- Seals a flat steel connector panel to the rim of a cast box on a robot's base.
- Datum: x from the box's middle, y up from the floor.
- Panel: x ±89, y 29 to 221, corners of 10 mm radius.
- Box rim: about 179 × 193 mm outside; its opening is x ±77, y 41 to 204.
- Six M4 screws pass through at x ±83, y 48, 125 and 202.
- The joint leaves a gap of 0.8 mm when the screws are tight.
- Dust, splashes and oily workshop air, 5 to 40 °C. The panel comes off to change a battery.
- 400 a year.

NBR suits the oily air, and 1 mm sheet squeezed to 0.8 mm gives 20 % compression. One steel-rule die cuts outline, window and holes together.

The outline follows the panel, 178 × 192 mm, so no rubber shows beyond it. The window is 155 × 165 mm, slightly larger than the box's opening, so no edge hangs inside.

The sides are 11.5 mm wide, with the brief's six screws in them. Holes of 4.5 mm leave 3.25 mm of rubber toward the inside and 3.75 mm toward the outside, so the seal runs unbroken past each screw.

With those six alone, the top and bottom edges would have no screw over 166 mm, and would not seal. Rubber squeezed by 20 % pushes back with about 0.8 MPa, 22 N/mm on the two edges together. That would bow the 4 mm steel panel by about 1 mm, five times the 0.2 mm of squeeze. So the gasket has holes for four more M4 screws, at x ±28, y 34 and 212. Screws along these edges are then at most 57 mm apart. Even the strip of panel over the rubber, taken alone, bows by less than 0.1 mm over that length, so at least half the squeeze is left. The bottom edge is the narrowest, 10 mm, and keeps 2.75 mm of rubber on each side of its holes.

The panel's designer is asked for four more 4.5 mm holes at these places, and the box's designer for four more blind M4 threads in the rim, 9 mm deep. Four more M4 × 12 button-head screws go with them.

The part in CadQuery (millimetres):

```python
"""Panel gasket."""

import cadquery as cq

CLEARANCE = {3: 3.4, 4: 4.5, 5: 5.5, 6: 6.6, 8: 9, 10: 11, 12: 13.5}
GASKET_SHEET = 1  # flat gaskets as cut


def oblong(x0, x1, y0, y1, radius):
    return (
        cq.Workplane("XY")
        .box(x1 - x0, y1 - y0, GASKET_SHEET, centered=False)
        .edges("|Z")
        .fillet(radius)
        .translate((x0, y0, 0))
    )


DRUM_Z = 222
BOX_Y = 90
BOX_BOTTOM = 28
# Six screws at the sides, and four that keep the panel from bowing off the top and bottom edges.
PANEL_BOLTS = [(y, z) for y in (-83, 83) for z in (48, 125, 202)] + [(y, z) for y in (-28, 28) for z in (34, 212)]
PANEL_BOLT_D = 4

PANEL = (1 - BOX_Y, BOX_Y - 1, BOX_BOTTOM + 1, DRUM_Z - 1, 10)

window = oblong(-77.5, 77.5, BOX_BOTTOM + 11, DRUM_Z - 18, 8)
holes = (
    cq.Workplane("XY")
    .pushPoints(PANEL_BOLTS)
    .circle(CLEARANCE[PANEL_BOLT_D] / 2)
    .extrude(GASKET_SHEET)
)
sheet = oblong(*PANEL).cut(window).cut(holes)

result = sheet
```
